- Houses the power supply and motion controller of one robot arm, low on a mobile robot. One box stands on the left, one on the right, and both should be the same piece.
- Datum: middle of the back's foot; x forward, y along the box, z up.
- Supply (1.9 kg) and controller (2.2 kg) hang on the back at z = 85 and 225. Each has two M5 ears 218 mm apart, centred at y = +95 in one box and −95 in the other.
- It stands on two rails at y = ±160, with M8 screws at x = 164.
- A separate door closes front and both ends: 447.6 mm wide inside, front at x = 232.8, screws at y = ±190, z = 13 and 367.
- Cables pass floor and roof at x = 120, y = ±25, in grommets for 22 mm holes.
- A handle with M5 threads at y = ±60 sits on the roof at x = 70.
- Room: 250 × 480 × 400 mm. Indoors. Four a year.

The box carries 4.1 kg and has to open wide for wiring. I cut it by laser from 1.2 mm DC01 and bend back, floor and roof from one blank. The ends stay open because the door closes them, so there are no corners to weld. The sheet is 444.6 mm long, which leaves 1.5 mm to the door at each end.

Lips 22 mm high turn up from the floor and down from the roof. They stiffen the front edges and give the door's tapping screws their 2.3 mm holes. The lips are bent first, then floor and roof.

The back has eight 6.4 mm holes for clinch nuts, at y = ±14 and ±204 on both levels. Only four are used in each box, but one blank then serves left and right. Clinch nuts give the M5 screws a thread that 1.2 mm sheet cannot. The steel is painted.

The model, in CadQuery:

```python
"""Control box."""

import cadquery as cq

CLEAR = {2: 2.4, 2.5: 2.9, 3: 3.4, 4: 4.5, 5: 5.5, 6: 6.6, 8: 9}
CLINCH_SHANK = 6.4
GROMMETS = {"Box grommet": (22, 16, 4)}  # hole, bore and length
UNITS = {"Arm supply": (200, 105, 62), "Arm controller": (200, 150, 70)}
EAR = (18, 3)
BOX_LENGTH, BOX_DEPTH, BOX_HEIGHT = 450, 234, 380
BOX_T, BOX_LIP = 1.2, 22
RAILS = (-100, 220)


def unit_holes(name):
    """On the middle line of the ears."""
    return [side * (UNITS[name][0] + EAR[0]) / 2 for side in (-1, 1)]


def box_units(side):
    """In both boxes they hang low and at the robot's rear, so the box has holes for either side."""
    return [(name, side * 95, z) for name, z in (("Arm supply", 85), ("Arm controller", 225))]


BOX_MIDDLE = sum(RAILS) / 2
BOX_SEATS = [(y + hole, z) for name, y, z in box_units(1) + box_units(-1) for hole in unit_holes(name)]
BOX_FEET = [(BOX_DEPTH - 70, y - BOX_MIDDLE) for y in RAILS]
BOX_SCREWS = [(y, z) for y in (-190, 190) for z in (13, BOX_HEIGHT - 13)]
BOX_PORTS = [(120, 25), (120, -25)]
HANDLE_HOLES = [(70, y) for y in (-60, 60)]

t = BOX_T
front = BOX_DEPTH - t
width = 2 * (BOX_LENGTH / 2 - 2 * t - 0.3)

# bent sheet; the usual inside radius is one thickness
inside = (
    cq.Workplane("XY", origin=(t, 0, t))
    .box(front - 2 * t, width + 2, BOX_HEIGHT - 2 * t, centered=(False, True, False))
    .edges("|Y")
    .fillet(t)
)
opening = cq.Workplane("XY", origin=(front - 2 * t, 0, BOX_LIP)).box(
    4 * t, width + 2, BOX_HEIGHT - 2 * BOX_LIP, centered=(False, True, False)
)
part = (
    cq.Workplane("XY")
    .box(front, width, BOX_HEIGHT, centered=(False, True, False))
    .edges("|Y")
    .fillet(2 * t)
    .cut(inside)
    .cut(opening)
)

seats = cq.Workplane("YZ").pushPoints(BOX_SEATS).circle(CLINCH_SHANK / 2).extrude(t)
feet = cq.Workplane("XY").pushPoints(BOX_FEET).circle(CLEAR[8] / 2).extrude(t)
screws = cq.Workplane("YZ").workplane(offset=BOX_DEPTH).pushPoints(BOX_SCREWS).circle(2.3 / 2).extrude(-2 * t)
ports = cq.Workplane("XY").pushPoints(BOX_PORTS).circle(GROMMETS["Box grommet"][0] / 2).extrude(BOX_HEIGHT)
handle = cq.Workplane("XY").workplane(offset=BOX_HEIGHT).pushPoints(HANDLE_HOLES).circle(CLEAR[5] / 2).extrude(-t)

result = part.cut(seats).cut(feet).cut(screws).cut(ports).cut(handle)
```
